A window in a steel door has a raised rim on its weather side. This flat border joins the rim to the door's skin and hides the cut edge.

Requirements:
- The rim is 300 x 400 mm outside and passes through the border.
- The skin's opening is 304 x 404 mm, centred on the rim, in 1.52 mm galvanised sheet.
- The rim stands 5.6 mm proud of the skin and should remain the highest edge.
- No one outside may be able to undo it or get a tool under it easily.
- Rain runs down over it; it is painted with the door.
- One a door, 800 a year.

Since nothing may be undone from outside, the border is welded to both rim and skin and has no screw holes at all. That asks for a weldable steel, here DC01 sheet of 1.9 mm.

It is a plain frame, 360 x 460 mm outside with a 301 x 401 mm opening. An opening of the rim's own size, 300 x 400 mm, would leave no play for a rim that comes out a few tenths large. This one leaves 0.5 mm a side, which the weld bridges. The border is 29.5 mm wide, so it covers all but that 0.5 mm of the 2 mm gap round the rim and still lies on 28 mm of sound skin. At 1.9 mm thick it leaves the rim 3.7 mm proud, and it offers only a low edge to a tool.

I cut it in one piece on the laser. Four strips would waste less sheet but add four corner joints to weld and grind on the most visible face. The outer corners have a 1 mm radius. The skin's zinc is ground off under the seams before welding, as it gives harmful fume and porous welds. Powder coating follows after welding. It can't reach behind the border, so whatever the welds leave open along both edges is first closed with a seam sealer that bears the paint oven, to keep the rain out.

CAD program (OpenSCAD, mm):

```openscad
// Outer surround.

$fn = 96;

FRAME_T = 1.9;
RIM_W = 300;
RIM_H = 400;
SURROUND = 30;  // the border's outer edge is SURROUND from the rim
RIM_PLAY = 0.5;  // a side, for a rim that comes out large; the weld bridges it

t = FRAME_T;
corner_r = 1;

linear_extrude(t)
    difference() {
        offset(r = corner_r)
            square([RIM_W + 2 * SURROUND - 2 * corner_r,
                    RIM_H + 2 * SURROUND - 2 * corner_r], center = true);
        square([RIM_W + 2 * RIM_PLAY, RIM_H + 2 * RIM_PLAY], center = true);
    }
```
